A finger wheel climbs a fixed post and tilts a rocker, which feeds a plane's blade. Datum: the post's axis, and the top of the 13.5 mm boss it stands in.

1. The post has a 9/32-24 thread and ends 21.3 mm above the boss. The wheel's underside rises from the boss by 13.8 mm, and its thread must stay on the post.
2. The rocker's fork has parallel faces 3.66 mm apart. It straddles the wheel 12.35 mm from the axis and tilts 16.5° each way. Its tips reach in to about 9.8 mm from the axis.
3. The fork pushes up or down with 83 N.
4. Lost motion in the fork must stay small at every tilt.
5. Finger movement of 10 mm at the rim may raise the wheel by at most 0.15 mm.
6. Dust and light oil. Yearly need: 20,000.

A fork that tilts over a flat rim would bind or rattle, so the rim is a round bead, 3.5 mm thick. Between the parallel faces it keeps the same 0.16 mm of play at every angle.

The wheel is 28 mm across, so 10 mm of finger raises it 10 × 1.058/88 = 0.12 mm. The rim has 92 straight ribs. At a friction of 0.15, turning against 83 N takes 20 to 25 N at the rim: about 15 N for the thread and the fork's rubbing, and the rest because the fork pushes on one side only and tips the wheel on its thread.

Inside the bead the web is only 2.2 mm thick, sunk on both faces to clear the fork's tips. The hollow underneath also lets the web come down on the boss. An 11 mm hub lengthens the thread to 7.35 mm, which still fits on the post at the top of the travel.

It is turned from brass C360 bar, which cuts cleanly and runs well on a steel thread.

CAD program (CadQuery, mm):

```python
"""Depth wheel, hub up. The origin is on the post's axis at the middle of the bead, 1.1 mm above the boss when the wheel is fully down."""

from math import cos, radians, sin, sqrt, tan
import cadquery as cq

POST_THREAD = 7.14
KNURL_MODULE = 0.3
KNURL_ANGLE = 25
WHEEL_RIBS = 92
WHEEL_D = 28
WHEEL_RIM = 3.5
BEAD_AT = 12.35
WHEEL_WEB = 2.2
COVE_R = 3.175
COVE_BLEND = 30
HUB_D = 11
HUB_L = 4.5


def knurl(ribs, bottom, top):
    """The grooves of a straight cut knurl."""
    flank = 0.06 + 0.7 * tan(radians(KNURL_ANGLE))
    groove = (
        cq.Workplane("XY", origin=(0, 0, bottom))
        .polyline([(0, 0.06), (0, -0.06), (0.7, -flank), (0.7, flank)])
        .close()
        .extrude(top - bottom)
        .val()
    )
    return (
        cq.Workplane("XY")
        .polarArray(KNURL_MODULE * (ribs - 2.5) / 2, 0, 360, ribs)
        .eachpoint(lambda loc: groove.moved(loc), useLocalCoordinates=True)
    )


def on_bead(angle, off=0.0):
    """(radius, z) of a point so far off the wheel's bead, so many degrees inward from its crest."""
    return BEAD_AT - (WHEEL_RIM / 2 + off) * sin(radians(angle)), (WHEEL_RIM / 2 + off) * cos(radians(angle))


top, bore, hub, web = WHEEL_RIM / 2, POST_THREAD / 2, HUB_D / 2, WHEEL_WEB / 2
cove_r, cove_z = on_bead(COVE_BLEND, COVE_R)
cove_start, dish_end = (cove_r - sqrt(COVE_R**2 - (cove_z - top) ** 2), top), (BEAD_AT - sqrt(top**2 - web**2), -web)
rim_z = sqrt(top**2 - (WHEEL_D / 2 - BEAD_AT) ** 2)  # half height of the flat that WHEEL_D leaves on the bead

wheel = (
    cq.Workplane("XZ")  # hub, cove, bead and dish; the web is sunk on both sides to clear the fork's tips
    .moveTo(*dish_end)
    .lineTo(bore, -web)
    .lineTo(bore, top + HUB_L)
    .lineTo(hub - 0.4, top + HUB_L)
    .lineTo(hub, top + HUB_L - 0.4)
    .lineTo(hub, top)
    .lineTo(*cove_start)
    .threePointArc((cove_r, cove_z - COVE_R), on_bead(COVE_BLEND))
    .threePointArc(on_bead(0), (WHEEL_D / 2, rim_z))
    .lineTo(WHEEL_D / 2, -rim_z)
    .threePointArc(on_bead(180), dish_end)
    .close()
    .revolve(360, (0, 0, 0), (0, 1, 0))
    .cut(knurl(WHEEL_RIBS, -top, top))
)

result = wheel
```
